The inner tube of a telescopic lift hangs on a toothed belt, and your part holds the belt by its teeth. The belt is 32 mm wide AT5: 5 mm pitch, teeth 1.2 mm high. It bears 35 N per tooth and centimetre of width. The worst pull is 1,000 N.

The belt's back lies in a backing plate on the tube, with lands beside the belt level with the foot of its teeth. From the grip's centre, M5 threads in the tube lie 21 mm to either side, in rows at -20, 0 and +20 mm along the belt. Keys can only reach in from the side away from the tube.

Rollers come close at both ends of travel. Keep within 76 mm along the belt, 60 mm across, and 12 mm deep from the lands, screw heads included. 25 a year.

One tooth of this belt bears 35 × 3.2 = 112 N, so 1,000 N needs nine. I use fourteen, which hold 1,570 N and make the grip 14 × 5 = 70 mm long, inside the 76 allowed.

The plate is 54 mm wide, so it rests on the lands beside the belt and the screws don't crush it. At 8 mm thick, with 2.75 mm button heads on the back, it stands 10.75 mm deep. Six 5.5 mm clearance holes match the tube's threads, with the heads on the side the key can reach.

The tooth gaps are 1.3 mm deep, 0.1 more than the teeth, with 30° flanks. They run right across the plate, so a cutter passes straight through and needs no stops.

It is sawn from 6061 flat bar. Teeth and holes are milled in one set-up, which keeps the gaps square to the screw pattern and the pull even over the belt's width. Black anodised.

The model, in OpenSCAD:

```openscad
// Ram grip, for the lift's inner tube.
//
// X runs across the belt and Y along it. The toothed face, which meets the lands, is z = 8; the screws' heads lie on z = 0.

$fn = 96;

LEAD = 170;  // belt travel for a turn of a 34-tooth AT5 pulley, so 5 for each tooth
AT5_TEETH = 34;
TOOTH_FLANK = 30;  // of the grip's tooth gaps; the belt's flanks lean 25
DOUBLING_BELT_W = 32;
GRIP_TEETH = 14;
GRIP_T = 8;
GRIP_DEPTH = 1.3;
GRIP_FLOOR = 2.5;
GRIP_LAND = 11;
GRIP_L = GRIP_TEETH * LEAD / AT5_TEETH;
GRIP_BOLT_OUT = 5;
GRIP_ROWS = 20;
CLEAR_M5 = 5.5;
eps = 0.01;

function spaced(count, pitch, middle = 0) =
    [for (k = [0 : count - 1]) middle + (k - (count - 1) / 2) * pitch];

function grip_width(belt) = belt + 2 * GRIP_LAND;

// The section of a gap for a belt's tooth.
module tooth_gap(middle, top, floor_w, depth) {
    mouth = floor_w + 2 * depth * tan(TOOTH_FLANK);
    translate([middle, top])
        polygon([
            [-mouth / 2, eps],
            [-mouth / 2, 0],
            [-floor_w / 2, -depth],
            [floor_w / 2, -depth],
            [mouth / 2, 0],
            [mouth / 2, eps]
        ]);
}

module grip_holes(belt, thickness = GRIP_T) {
    for (y = spaced(3, GRIP_ROWS), x = spaced(2, belt + 2 * GRIP_BOLT_OUT))
        translate([x, y, -eps])
            cylinder(d = CLEAR_M5, h = thickness + 2 * eps);
}

module grip_section() {
    difference() {
        translate([-GRIP_L / 2, 0])
            square([GRIP_L, GRIP_T]);
        for (y = spaced(GRIP_TEETH, LEAD / AT5_TEETH))
            tooth_gap(y, GRIP_T, GRIP_FLOOR, GRIP_DEPTH);
    }
}

module grip_plate(belt) {
    difference() {
        rotate([90, 0, 90])
            linear_extrude(height = grip_width(belt), center = true)
                grip_section();
        grip_holes(belt);
    }
}

grip_plate(DOUBLING_BELT_W);
```
